- One sheet of a servo motor's stator stack, 75 mm long in all. It guides the magnets' flux through twelve coils.
- Datum: the motor's axis.
- Outside: shrunk into an aluminium housing with a 74 mm bore.
- Inside: an eight-pole rotor, 42.4 mm over its band, at up to 3,000 rpm.
- Each tooth takes 74 turns of 0.45 mm wire, laid by a 1.5 mm needle from the bore, and about 0.57 mWb of flux. Slot insulation is 0.25 mm thick.
- Four 2.5 mm pins, 33.5 mm from the axis and 90 degrees apart in line with teeth, align the stack. Later, insulator pegs and two thin leads use their holes.
- The sheets are welded together along the outside.
- Torque: 9 N m peak on the stack.
- 1.5 million a year at 0.5 mm a sheet.

At this number a progressive die is the only sensible tool, so every feature is a plain cut in 0.5 mm M400-50A strip.

The outside is 74.09 mm, for 0.09 mm of interference. A 43.6 mm bore leaves 0.6 mm to the rotor's band. Parallel teeth 5.6 mm wide carry 0.57 mWb / (5.6 x 75 mm²) = 1.36 T, below saturation. Between the teeth the yoke is at least 3.9 mm deep and carries half a pole's flux, 0.33 mWb, at about 1.1 T.

The slot mouth is 2.4 mm, which passes the needle with room for insulation on both lips. Slot corners have 0.6 mm radii, so that the liner folds into them.

The pin holes sit behind teeth, where the iron is deepest. Even so, half the tooth's flux has to pass a neck of 2.15 mm between each hole and the slot's corner, at 0.285 mWb / (2.15 x 75 mm²) = 1.77 T. That is saturated, but only for about 2 mm: it takes some 25 ampere-turns, against 1,900 for the air gap and the 3 mm magnets, and costs about 1% of the flux. Four grooves 0.8 mm deep on the outside, also behind teeth, keep the weld seams below the shrink fit.

CAD program (FreeCAD, mm):

```python
"""Stator lamination."""

from math import cos, radians, sin, tan
import FreeCAD as App
import Part
from FreeCAD import Vector

BORE_D = 74
SHEET_T = 0.5
STATOR_D, STATOR_BORE = BORE_D + 0.09, 43.6  # shrink fit: 100 MPa in the housing's flats when cold, 0.02 left at 100 C
TEETH, TOOTH_W, SLOT_TOP, SLOT_BACK, SLOT_MOUTH, SLOT_R = 12, 5.6, 23, 32, 2.4, 0.6
HALF_PITCH = 180 / TEETH
PIN_HOLE_D, PIN_HOLE_R, PIN_HOLES = 2.5, 33.5, 4
WELD_GROOVE_R, WELD_GROOVE = 1.5, 0.8
Z = Vector(0, 0, 1)


def slot_corners(inset=0):
    """Half a slot that lies along x, inset from the iron: under the tooth's tip, at its root, and in the middle of the yoke."""
    half, flank, back, top = radians(HALF_PITCH), TOOTH_W / 2 + inset, SLOT_BACK - inset, SLOT_TOP + inset
    return [(top, top * tan(half) - flank / cos(half)), (back * cos(half) + flank * sin(half), back * sin(half) - flank * cos(half)), (back / cos(half), 0)]


def slot_solid(inset=0):
    side = slot_corners(inset)
    points = [Vector(x, -y, 0) for x, y in side] + [Vector(x, y, 0) for x, y in side[1::-1]]
    slot = Part.Face(Part.makePolygon(points + points[:1])).extrude(Vector(0, 0, SHEET_T))
    uprights = [e for e in slot.Edges if e.BoundBox.ZLength > SHEET_T / 2]
    return slot.makeFillet(SLOT_R - inset, uprights)


def polar(shape, count, start=0):
    """Copies of a shape, evenly spaced around the z axis."""
    return [shape.rotated(Vector(), Z, start + i * 360 / count) for i in range(count)]


# the seams of the two round walls start in a weld groove and in a slot's mouth
disc = Part.makeCylinder(STATOR_D / 2, SHEET_T).rotated(Vector(), Z, 2 * HALF_PITCH)
bore = Part.makeCylinder(STATOR_BORE / 2, SHEET_T).rotated(Vector(), Z, HALF_PITCH)

mouth = Part.makeBox(2 * SLOT_MOUTH, SLOT_MOUTH, SHEET_T, Vector(SLOT_TOP - SLOT_MOUTH, -SLOT_MOUTH / 2, 0))
pin_hole = Part.makeCylinder(PIN_HOLE_D / 2, SHEET_T, Vector(PIN_HOLE_R, 0, 0))
groove = Part.makeCylinder(WELD_GROOVE_R, SHEET_T, Vector(STATOR_D / 2 + WELD_GROOVE_R - WELD_GROOVE, 0, 0))

sheet = disc.cut(bore)
sheet = sheet.cut(polar(slot_solid(), TEETH, HALF_PITCH))
sheet = sheet.cut(polar(mouth, TEETH, HALF_PITCH))  # for the winding needle
sheet = sheet.cut(polar(pin_hole, PIN_HOLES))  # for the stacking pins, then the insulators' pegs and the brake's leads
sheet = sheet.cut(polar(groove, PIN_HOLES, 2 * HALF_PITCH))  # the seams lie below the fit

result = sheet
Part.show(result)
```
